- Spaces two 2 mm plates of a quadcopter frame and ties them together.
- The plates' inner faces are 19 mm apart.
- An M3 screw enters each end on the axis and reaches 6 mm in. The two must not meet.
- On one of the five, an elastic sleeve with a 4.6 mm bore is pushed over the outside and must grip.
- Loads: screw tension, and side loads in crashes.
- Used outdoors in the wet.
- The frame has no weight to spare.
- Five per frame, 10,000 a year.

Ten thousand short round pieces call for bar turning. I take 5 mm bar in 6061-T6, so the outside needs no turning to size. At 0.66 g each, five weigh 3.3 g; in steel they would weigh almost three times that. Anodising deals with the wet.

The 5 mm diameter leaves 1 mm of wall outside an M3 thread, or 0.85 mm under the knurl's grooves. It stretches the 4.6 mm sleeve by 0.4 mm, and the knurl by 0.6 mm, enough to grip.

The thread is 7.5 mm deep at each end, 1.5 mm more than the screw uses, so the screw clamps the plate before it runs out of thread. A 2.5 mm bore goes right through, which saves a little weight. Both mouths open to 3.3 mm to guide the screw in, and the outer edges are broken by 0.3 mm.

A smooth, round post can turn with a screw that is being tightened or undone, and fingers get little hold on it. So this one has a fine straight knurl, 10 mm long, about the middle of its length: 27 grooves, 0.25 mm deep, with ridges along the post for fingers or pliers to hold. It is rolled before the bore is drilled, while the bar is still solid, and rolling raises the ridges to 5.2 mm across. The elastic sleeve goes over the knurl.

The model, in CadQuery:

```python
"""Standoff."""

import cadquery as cq

STANDOFF_L = 19
EDGE_BREAK = 0.3
M3 = 3
STANDOFF_D = 5
KNURL_D, KNURL_L = 5.2, 10  # rolling raises the ridges above the bar
KNURL_GROOVES, KNURL_DEPTH = 27, 0.25
M3_TAP_DRILL, M3_THREAD_DEPTH, M3_MOUTH = 2.5, 7.5, 3.3

post = cq.Workplane("XY").circle(STANDOFF_D / 2).extrude(STANDOFF_L).edges("%CIRCLE").chamfer(EDGE_BREAK)

# The knurl about the middle is held while the screws are tightened
knurl_plane = cq.Workplane("XY").workplane(offset=(STANDOFF_L - KNURL_L) / 2)
knurl = knurl_plane.circle(KNURL_D / 2).extrude(KNURL_L)
grooves = (
    knurl_plane.polarArray(KNURL_D / 2, 0, 360, KNURL_GROOVES)
    .polygon(4, 2 * KNURL_DEPTH)
    .extrude(KNURL_L)
)
post = post.union(knurl).cut(grooves)

post = post.faces(">Z").workplane(origin=(0, 0, 0)).hole(M3_TAP_DRILL)
for end in (">Z", "<Z"):
    post = (
        post.faces(end)
        .workplane(origin=(0, 0, 0))
        .cskHole(M3, M3_MOUTH, 90, depth=M3_THREAD_DEPTH)
    )

result = post
```
